An 85 mm electric cylinder gets two upright circular receptacles on its flat top, one for power and one for feedback. Each needs a piece beneath it that lifts it clear of the cylinder and gives its wires room. That piece is yours.

Use the receptacle's axis as datum. Its flange is 38.1 mm square and 3.2 thick, with four M3 screws on a 29.4 mm square; its rear shell is 28.6 mm across and hangs 9 mm below the flange. The same four screws end in blind threads in the cylinder, 5 mm deep. M3 x 30 screws with 0.8 mm serrated washers are in stock. The receptacle is coated. The wires rise from an 8 mm hole, 10 mm behind the axis.

Round gaskets seal above and below: 31 mm inside, 35.6 outside, 1 mm thick, to be pressed to 0.8. The place is 50 mm wide and 45 long. IP65, and earthed by contact. 1,000 a year, two per cylinder.

The stock screws set the height. Of 30 mm, washer and flange take 4 and the thread should get 4, so the block is 22 mm high. Below the receptacle's shell that leaves 13 mm for the wires.

It is milled from 6061-T6, 43 mm square, and so fits the 45 mm length. A 30 mm bore clears the shell by 0.7 mm a side. It also takes in the wire hole, whose far edge lies 14 mm from the axis.

Each end has a well, 36 mm across and 0.8 deep. The gaskets lie in these wells, so the screws pull metal onto metal: the squeeze is always 0.2 mm, and the bare lower face earths the block. The receptacle's coat may insulate its flange, so the serrated washers must earth it: they bite through the coat, and the screws carry the earth on into the cylinder. Plain washers won't do. The four 3.4 mm screw holes lie outside the wells, with 1.1 mm of metal between, and so outside the seal.

Black anodising protects the sides.

The model, in CadQuery:

```python
"""Connector block."""

import cadquery as cq

BLOCK_SCREWS = ((-14.7, -14.7), (14.7, -14.7), (14.7, 14.7), (-14.7, 14.7))  # large frame
EDGE = 0.5  # chamfers and lead-ins
BLOCK_W, BLOCK_H, BLOCK_R, BLOCK_BORE = 43, 22, 4, 30
GASKET_WELL = 36
GASKET_SEATED = 0.8
CLEAR = {3: 3.4}  # ISO 273 holes

block = (
    cq.Workplane("XY")
    .box(BLOCK_W, BLOCK_W, BLOCK_H, centered=(True, True, False))
    .edges("|Z")
    .fillet(BLOCK_R)
    .faces(">Z")
    .edges()
    .chamfer(EDGE)
)

# the gaskets lie sunk, so that metal seats on metal
block = (
    block.faces(">Z")
    .workplane()
    .cboreHole(BLOCK_BORE, GASKET_WELL, GASKET_SEATED)
    .faces("<Z")
    .workplane()
    .circle(GASKET_WELL / 2)
    .cutBlind(-GASKET_SEATED)
)

block = block.faces(">Z").workplane().pushPoints(BLOCK_SCREWS).hole(CLEAR[3])

result = block
```
